In a robot's shoulder joints the output hub and the reducer's cup are bolted together through a roller bearing. Design the ring between them. It must centre the cup and pinch the bearing's inner ring by 0.02 mm.

From the hub's end face toward the cup:
- the inner ring, 40 mm bore, ends at 3.0, with a picked 0.1 mm shim on it
- the cup's boss, 32 mm across, starts at 2.0, and its thin diaphragm at 5.0

The fixed outer ring begins at 52.5 mm diameter. Six M4 screws and two 3 mm dowels cross on a 25 mm circle; the dowels stand 30° and 150° from one screw. A 10.8 mm tube runs down the axis.

The bearing takes a tilting moment of 63 N m, and the torque peaks at 107 N m. Greased, 100 a year.

Three faces within 5 mm do the work, so everything is turned in two set-ups and the holes are drilled in a jig.

A 2 mm web fills the space between hub and boss. Its rim, 39.99 mm across, fits the bearing's bore. The flange's face lies 3.08 mm from the hub, where ring and shim need 3.10: that is the 0.02 mm of pinch. Behind it a recess of 32.02 mm centres the boss. The back ends at 4.6 mm, 0.4 short of the diaphragm.

The flange is 48 mm across, well inside the outer ring, and only 1.5 mm thick. The tilting moment loads it with 63,000 / (π × 22²) = 41 N per mm of rim, 2 mm out from its root: 6 × 83 / 1.52² = 215 MPa. The web bears more. It is 2 mm thick and stands free from the boss's edge, at 16 mm radius and 6 mm inside the load. There the load is 63,000 / (π × 22 × 16) = 57 N per mm: 6 × 57 × 6 / 2² = 513 MPa. That is almost twice the 276 at which 6061-T6 yields. 42CrMo4 bears it with a quarter in hand, but only quenched and tempered, to a yield of at least 650 MPa.

The 11.4 mm bore clears the tube by 0.3 mm.

The part in CadQuery (millimetres):

```python
"""Large bearing clamp. The hub's end face lies on z = -5.5, and the cup is toward -z."""

import math
import cadquery as cq


def sin(degrees):
    return math.sin(math.radians(degrees))


def cos(degrees):
    return math.cos(math.radians(degrees))


def at_angles(radius, angles):
    return [(radius * cos(angle), radius * sin(angle)) for angle in angles]


ROLLERS_BORE, ROLLERS_WIDTH, ROLLERS_PITCH = 40, 10, 52  # a crossed roller bearing, its rollers' circle
BOSS = -7.5
HUB_BOLTS = 12.5
HUB_M = 4
SHAFT_BORE = 5.7
BEARING_Z = 1.5
CLAMP_WEB = 2
BEARING_SHIM_T, CLAMP_TIGHT = 0.1, 0.02  # the shim between clamp and inner ring is picked in steps of 0.01, to the measured ring, hub and clamp, so that the stack is this tight
DOWEL_D = 3
HUB_DOWELS = (30, 150)


def bearing_clamp_profile():
    """Between hub and flexspline, whose boss it centres. Its flange presses the shim on the bearing's inner ring when the screws have drawn it to the hub."""
    flexspline_boss = HUB_BOLTS + HUB_M / 2 + 1.5
    clamp_flange = BEARING_Z - ROLLERS_WIDTH - BEARING_SHIM_T + CLAMP_TIGHT
    bore, journal, pilot, collar = SHAFT_BORE, ROLLERS_BORE / 2 - 0.005, flexspline_boss + 0.01, round(ROLLERS_PITCH / 2 - 1.6)
    front, flange, back = BOSS + CLAMP_WEB, clamp_flange, BOSS - 2.6
    return [(bore, BOSS), (bore, front), (journal - 0.3, front), (journal, front - 0.3), (journal, flange), (collar, flange), (collar, back), (pilot + 0.3, back), (pilot, back + 0.3), (pilot, BOSS)]


clamp = (
    cq.Workplane("XZ")
    .polyline(bearing_clamp_profile())
    .close()
    .revolve(360, (0, 0, 0), (0, 1, 0))
    .faces(">Z")
    .workplane(origin=(0, 0, 0))
    .polarArray(HUB_BOLTS, 0, 360, 6)
    .hole(HUB_M + 0.3)
    .faces(">Z")
    .workplane(origin=(0, 0, 0))
    .pushPoints(at_angles(HUB_BOLTS, HUB_DOWELS))
    .hole(DOWEL_D + 0.02)
)

result = clamp
```
